Between its left rear wheel and its front bumper, a robotic mower needs its side closed below the shell, to keep feet and thrown stones away from the blades. Millimetres; x forward from the rear axle, y left, z up from the lawn.
- Shell's lower edge: z 105; y about 173 at x 130, falling to 148 at x 335. The side should continue its line.
- Shell tabs with 4.6 holes for screws from inboard: z 95, at x 140, 228, 316; outer faces at y 158, 148, 137.
- Bumper begins at x 335. Its screw boss faces back at y 128, z 80, for a 4.2 screw; the bumper is fitted after this part.
- Tyre: radius 110 about z 110. The shell floats on the chassis and carries this side up to 5 mm forward or back from rest; the wheels stay.
- Blade tips: radius 90 about x 120, y 0.
- Lower edge 35 to 50 above the lawn.
- Kerbs, stones, sun; 40,000 a year.

This side scrapes along kerbs and catches stones, so it should give and not crack. PP does that, if it is an impact copolymer with carbon black and a UV stabiliser; plain PP turns brittle in the sun. A 3 mm wall moulds in one piece with its fixings.

The face follows the shell's edge, 0.4 mm inside it, and leans in by 3° toward the lawn. It ends at z 41. At the back it is cut to a radius of 117 mm round the axle, which leaves 7 mm to the tyre, and still 2 mm when a collision pushes the shell back by 5.

Three bosses on the inside meet the shell's tabs, so no screw shows. At the front a tab reaches inward behind the bumper's end. Its hole is a slot, open toward the middle, and the bumper's screw clamps it; the slot takes up differences between the two mouldings.

Beside the blades, from x 99 to about 185, a shelf 2 to 3 mm thick runs outward from the wall near its lower edge. It is up to about 9 mm wide, stiffens the edge and keeps feet and fingers that much further from the blades.

CAD program (OpenSCAD, mm):

```openscad
// Left skirt.

$fn = 96;

AXLE_Z = 110;
SKIRT_WALL = 3;
// x, then y and z of the shell's lower corner
SHELL_ROWS = [
    [-185, 170, 215],
    [-135, 174, 222.5],
    [-60, 176.5, 230],
    [0, 177, 231],
    [45, 177, 220],
    [80, 176, 198],
    [105, 174.5, 166],
    [130, 172, 133],
    [160, 169, 122],
    [220, 163, 120],
    [270, 157, 120],
    [290, 154.5, 120],
    [335, 148, 121],
    [381, 139, 121],
    [420, 130, 121]];
SIDE_DRAFT = 1.5;
WAIST_Z = 105;
ARCH_R = 117;
SKIRT_Z = 41;
SKIRT_TUCK = 3;
SKIRT_SEAM = 335;
SKIRT_SCREW_Z = 95;
SKIRT_SCREW_X = [140, 228, 316];
TIE_Y = 128;
TIE_Z = 80;
BOSS_D = 8.4;
PILOT_D = 3.3;

// The row at x, on curves that pass through the given rows and never overshoot them.
function rate(rows, i, c) = (rows[i + 1][c] - rows[i][c]) / (rows[i + 1][0] - rows[i][0]);

function slope(rows, i, c) =
    let (p = rate(rows, max(i - 1, 0), c), q = rate(rows, min(i, len(rows) - 2), c))
    p * q > 0 ? 2 * p * q / (p + q) : 0;

function hermite(t, h, a, b, ma, mb) =
    (1 + 2 * t) * pow(1 - t, 2) * a + t * pow(1 - t, 2) * h * ma
    + t * t * (3 - 2 * t) * b + t * t * (t - 1) * h * mb;

function row_at(rows, x) =
    let (
        k = min(max(len([for (r = rows) if (r[0] <= x) 1]) - 1, 0), len(rows) - 2),
        h = rows[k + 1][0] - rows[k][0],
        t = (x - rows[k][0]) / h
    )
    [for (c = [1:len(rows[0]) - 1])
        hermite(t, h, rows[k][c], rows[k + 1][c], slope(rows, k, c), slope(rows, k + 1, c))];

// Half the shell's width at its lower edge.
function waist(x) =
    let (r = row_at(SHELL_ROWS, x))
    r[0] + (r[1] - WAIST_Z) * tan(SIDE_DRAFT);

function skirt_pad(x) = round(waist(x)) - 14;

// A smooth cubic spline through points p, spaced by chord length t.
function chord(p, i) = i == 0 ? 0 : chord(p, i - 1) + norm(p[i] - p[i - 1]);

function divided(t, p, i, j) =
    i == j ? p[i] : (divided(t, p, i + 1, j) - divided(t, p, i, j - 1)) / (t[j] - t[i]);

function first_tangent(t, p) =
    divided(t, p, 0, 1) + divided(t, p, 0, 2) * (t[0] - t[1])
    + divided(t, p, 0, 3) * (t[0] - t[1]) * (t[0] - t[2]);

function last_tangent(t, p) =
    let (n = len(p) - 1)
    divided(t, p, n - 1, n) + divided(t, p, n - 2, n) * (t[n] - t[n - 1])
    + divided(t, p, n - 3, n) * (t[n] - t[n - 1]) * (t[n] - t[n - 2]);

function eliminated(t, p, i) =
    i == 0 ? [0, first_tangent(t, p)] :
    let (
        before = eliminated(t, p, i - 1),
        g = t[i] - t[i - 1],
        h = t[i + 1] - t[i],
        w = 2 * (g + h) - h * before[0],
        right = 3 * (h * divided(t, p, i - 1, i) + g * divided(t, p, i, i + 1))
    )
    [g / w, (right - h * before[1]) / w];

function tangent(t, p, i) =
    i == len(p) - 1 ? last_tangent(t, p) :
    let (e = eliminated(t, p, i))
    e[1] - e[0] * tangent(t, p, i + 1);

function spline(p, steps = 24) =
    let (
        n = len(p) - 1,
        t = [for (i = [0:n]) chord(p, i)],
        m = [for (i = [0:n]) tangent(t, p, i)]
    )
    [for (i = [0:n - 1], s = [0:steps - 1])
        hermite(s / steps, t[i + 1] - t[i], p[i], p[i + 1], m[i], m[i + 1]),
     p[n]];

SIDE_X0 = 60;
SIDE_X1 = 350;
SIDE_LINE = spline([for (x = [SIDE_X0, 130, 180, 230, 280, SIDE_X1])
    [x, waist(max(x, 130)) + 0.1 * max(130 - x, 0) - 0.4]]);

// What lies inboard of the left skirt's face, or of a face that lies wall further in.
module side_wall(wall, z0, z1) {
    inset = wall + (WAIST_Z - z0) * tan(SKIRT_TUCK);
    translate([0, 0, z0])
        multmatrix([[1, 0, 0, 0], [0, 1, tan(SKIRT_TUCK), 0], [0, 0, 1, 0], [0, 0, 0, 1]])
            linear_extrude(z1 - z0)
                polygon([for (p = SIDE_LINE) p - [0, inset], [SIDE_X1, 60], [SIDE_X0, 60]]);
}

// Corners [u, v] or [u, v, radius], counterclockwise or clockwise, with their arcs.
function outline(points, steps = 24) =
    let (n = len(points))
    [for (i = [0:n - 1])
        let (
            q = points[i],
            a = points[(i + n - 1) % n],
            b = points[(i + 1) % n],
            p = [q[0], q[1]],
            r = len(q) > 2 ? q[2] : 0,
            du = p - [a[0], a[1]],
            dv = [b[0], b[1]] - p,
            u = du / norm(du),
            v = dv / norm(dv),
            turn = atan2(cross(u, v), u * v),
            side = sign(turn) * r,
            centre = p - u * r * tan(abs(turn) / 2) + side * [-u[1], u[0]],
            heading = atan2(u[1], u[0])
        )
        for (s = [0:r > 0 ? steps : 0])
            let (h = heading + turn * s / steps)
            r > 0 ? centre + side * [sin(h), -cos(h)] : p];

// A rectangle in side view, from corner [x, z] to corner [x, z], extruded from y0 to y1
// and narrowing on the way by the draft.
module across(low, high, y0, y1, draft) {
    size = high - low;
    length = abs(y1 - y0);
    shrink = 2 * length * tan(draft);
    translate([(low[0] + high[0]) / 2, y0, (low[1] + high[1]) / 2])
        rotate([y1 > y0 ? -90 : 90, 0, 0])
            linear_extrude(length, scale = [1 - shrink / size[0], 1 - shrink / size[1]])
                square(size, center = true);
}

module arch() {
    translate([0, 100, AXLE_Z])
        rotate([-90, 0, 0])
            cylinder(h = 90, r1 = ARCH_R + 90 * tan(1), r2 = ARCH_R, $fn = 480);
}

module boss(x) {
    mouth = skirt_pad(x) + 0.1;
    length = 185 - mouth;
    translate([x, mouth, SKIRT_SCREW_Z])
        rotate([-90, 0, 0])
            cylinder(h = length, r1 = BOSS_D / 2, r2 = BOSS_D / 2 + length * tan(0.7));
}

// The cored hole of a thread-forming screw, with its lead-in.
module pilot(x) {
    r = PILOT_D / 2;
    depth = 11.4;
    translate([x, skirt_pad(x) + 0.1, SKIRT_SCREW_Z])
        rotate([-90, 0, 0])
            rotate_extrude()
                polygon([[0, -1], [r + 0.5, -1], [r + 0.5, 0], [r, 0.5],
                         [r - depth * tan(0.6), depth], [0, depth]]);
}

module tie() {
    difference() {
        intersection() {
            across([SKIRT_SEAM - 3, TIE_Z - 8], [SKIRT_SEAM - 0.3, TIE_Z + 8], TIE_Y - 6, 150, -0.55);
            side_wall(1, 20, 130);
        }
        translate([SKIRT_SEAM - 6, 0, 0])
            rotate([90, 0, 90])
                linear_extrude(8)
                    polygon(outline([[TIE_Y - 7, TIE_Z - 2.6], [TIE_Y + 2.4, TIE_Z - 2.3, 2],
                                     [TIE_Y + 2.4, TIE_Z + 2.3, 2], [TIE_Y - 7, TIE_Z + 2.6]]));
    }
}

// the finger guard beside the blades
module guard() {
    difference() {
        intersection() {
            translate([0, 0, SKIRT_Z + 1])
                linear_extrude(7)
                    polygon(outline([[99, 158], [101, 178, 5], [158, 175, 20], [194, 160], [194, 158]]));
            // faces that slope away from the middle of the guard's edge
            translate([90, 0, 0])
                rotate([90, 0, 90])
                    linear_extrude(110)
                        polygon([for (y = [150, 185]) [y, SKIRT_Z + 2 + 0.02 * (y - 178)],
                                 for (y = [185, 150]) [y, SKIRT_Z + 4 - 0.04 * (y - 178)]]);
        }
        side_wall(1.2, 20, 130);
    }
}

module left_skirt() {
    difference() {
        union() {
            difference() {
                intersection() {
                    side_wall(0, 20, 120);
                    across([80, SKIRT_Z], [SKIRT_SEAM, WAIST_Z - 0.3], 190, 100, 1);
                }
                side_wall(SKIRT_WALL, 10, 130);
                arch();
            }
            intersection() {
                union() {
                    for (x = SKIRT_SCREW_X) boss(x);
                }
                side_wall(1, 20, 130);
            }
            tie();
            guard();
        }
        for (x = SKIRT_SCREW_X) pilot(x);
    }
}

left_skirt();
```
